The rotating ring of a gear unit's output bearing joins the rollers to the output. Heights run from its lower face.
- Rollers: 42 of 3 × 2.9 mm, axes alternately at ±45°, on a 50 mm circle at 3.9 mm, with 42 spacers. The outer ring, 50.3 mm in bore, has no opening, so they must all enter through this ring.
- Load: 8.6 kN along the axis at rest, or 74 N m of tilt.
- A 49 mm seal lip runs at 9 mm.
- A toothed ring seats at 14.1 mm, with a spigot of 38.015 mm, 2 mm long, pressed in; a 38.5 × 0.6 O-ring seals it.
- M3 bolts at 12 places on a 44 mm circle, from 15° every 30°, thread in from the top; a free 2 mm dowel at 60° enters 3 mm.
- A greased diaphragm moves 1 mm below the ring; nothing may drop on it.
- Yearly need: 3,000.

Rollers must come in through this ring, and the raceway must still carry load all round. I bore a 5 mm radial hole at raceway height, since a crossed roller needs about 4 mm, and close it with a plug that is ground together with the raceway.

The plug is held by a 2 mm pin from below. Its hole is reamed to 1.98 mm, so that the pin stays tight over the diaphragm; a 1.2 mm hole above lets it be punched out.

The ring is 100Cr6, turned from tube, with the raceway induction hardened and ground. It lies in a rib 49.7 mm across and 7.2 mm high, which rises 0.8 mm past the loading hole. Above the rib the ring is 49 mm, ground for the seal.

The bore is 38 mm. A step at its top, 40 mm wide and 0.45 mm deep, holds the O-ring, and the spigot closes it. The M3 threads are 5 mm deep and blind, ending above the raceway.

CAD program (FreeCAD, mm):

```python
"""Inner ring. Origin: the face toward the diaphragm. The loading hole lies on +x."""

import FreeCAD as App
import Part
from FreeCAD import Vector
from math import cos, radians, sin, sqrt, tan

BREAK = 0.3  # small edges and lead-ins
M3 = 3
M3_CORE = 2.5
THREAD_DEPTH, CORE_DEPTH = 5, 6.5  # M3 holes in the bearing rings
OUTPUT_PCD, OUTPUT_PLACES = 44, 12
OUTPUT_ANGLES = [(k + 0.5) * 360 / OUTPUT_PLACES for k in range(OUTPUT_PLACES)]
PIN_D, PIN_CLEAR = 2, 2.1  # ISO 2338 m6 pins, pressed in one piece and free in those that they clock
OUTPUT_DOWEL_ANGLE = 60
OUTPUT_DOWEL_DEPTH = 3.5
SPLINE_GROOVE = (39, 1, 0.45)
MAIN_SEAL = (49, 58, 5)
RING_H = 14.1
INNER_D, INNER_BORE = MAIN_SEAL[0], 38  # bore
INNER_RISE = 1  # the inner ring stands clear of the diaphragm
ROLLER_PCD = 50
ROLLER_D = 3
RING_GAP = 0.3  # between the rings, so that 2.4 of each roller's length bears
RIB_D = ROLLER_PCD - RING_GAP
RIB_H = 7.2
RACE_Z = 4.9  # roller centres above the outer ring's underside
PRELOAD = 0.002  # on each roller, set by the choice of their grade
RACE_HALF = (ROLLER_D - PRELOAD) / sqrt(2)  # from a roller's centre to the apex of either raceway
RELIEF_W, RELIEF_DEPTH = 0.5, 0.2  # grinding relief at each apex
INNER_RACE_Z = RACE_Z - INNER_RISE
PLUG_D = 5
PLUG_PIN_R = 21
PLUG_PIN_DEPTH = 11
PUNCH_HOLE = 1.2
PLUG_PIN_HOLE = PIN_D - 0.02  # in the ring: no shoulder keeps this pin off the diaphragm, so it is tight at all tolerances


def polar(d, angle):
    """The point at that angle on a circle of diameter d."""
    return d / 2 * cos(radians(angle)), d / 2 * sin(radians(angle))


def spots(d, angles, z=0):
    """Places on a bolt circle."""
    return [Vector(*polar(d, a), z) for a in angles]


def turned(section):
    """The solid of revolution about z of a closed section of (radius, height)."""
    points = [Vector(r, 0, z) for r, z in section]
    face = Part.Face(Part.makePolygon(points + points[:1]))
    return face.revolve(Vector(0, 0, 0), Vector(0, 0, 1), 360)


def raceway(side, z):
    """Section of a 90 degree raceway with its relief: side 1 in the outer ring, -1 in the inner."""
    r, w = ROLLER_PCD / 2, RELIEF_W / 2
    half = [(r, RACE_HALF), (r + side * (RACE_HALF - w), w), (r + side * (RACE_HALF + RELIEF_DEPTH), w)]
    return [(x, z + h) for x, h in half] + [(x, z - h) for x, h in reversed(half)]


def blind_hole(*steps):
    """A hole below z = 0 in steps of (diameter, depth), ending in the drill's point."""
    tops = [0, *(depth for _, depth in steps)]
    wall = [point for (d, depth), top in zip(steps, tops) for point in ((d / 2, -top), (d / 2, -depth))]
    return turned([(0, 0), *wall, (0, -tops[-1] - steps[-1][0] / 2 / tan(radians(59)))])


bore_r, rib_r, top_r = INNER_BORE / 2, RIB_D / 2, INNER_D / 2
groove_r = (SPLINE_GROOVE[0] + SPLINE_GROOVE[1]) / 2
groove_z = RING_H - SPLINE_GROOVE[2]
ring = turned([
    (bore_r + BREAK, 0),
    (rib_r - BREAK, 0),
    (rib_r, BREAK),
    (rib_r, RIB_H),
    (top_r, RIB_H),
    (top_r, RING_H - BREAK),
    (top_r - BREAK, RING_H),
    (groove_r, RING_H),
    (groove_r, groove_z),
    (bore_r + BREAK, groove_z),
    (bore_r, groove_z - BREAK),
    (bore_r, BREAK),
])
ring = ring.cut(turned(raceway(-1, INNER_RACE_Z)))
ring = ring.cut(Part.makeCylinder(PLUG_D / 2, INNER_D, Vector(0, 0, INNER_RACE_Z), Vector(1, 0, 0)))

pin_hole = blind_hole((PLUG_PIN_HOLE, PLUG_PIN_DEPTH))
pin_hole.Placement = App.Placement(Vector(PLUG_PIN_R, 0, 0), App.Rotation(Vector(1, 0, 0), 180))
ring = ring.cut(pin_hole)
ring = ring.cut(Part.makeCylinder(PUNCH_HOLE / 2, RING_H, Vector(PLUG_PIN_R, 0, 0)))

for spot in spots(OUTPUT_PCD, OUTPUT_ANGLES, RING_H):
    ring = ring.cut(blind_hole((M3, THREAD_DEPTH), (M3_CORE, CORE_DEPTH)).translated(spot))
for spot in spots(OUTPUT_PCD, [OUTPUT_DOWEL_ANGLE], RING_H):
    ring = ring.cut(blind_hole((PIN_CLEAR, OUTPUT_DOWEL_DEPTH)).translated(spot))

result = ring
Part.show(result)
```
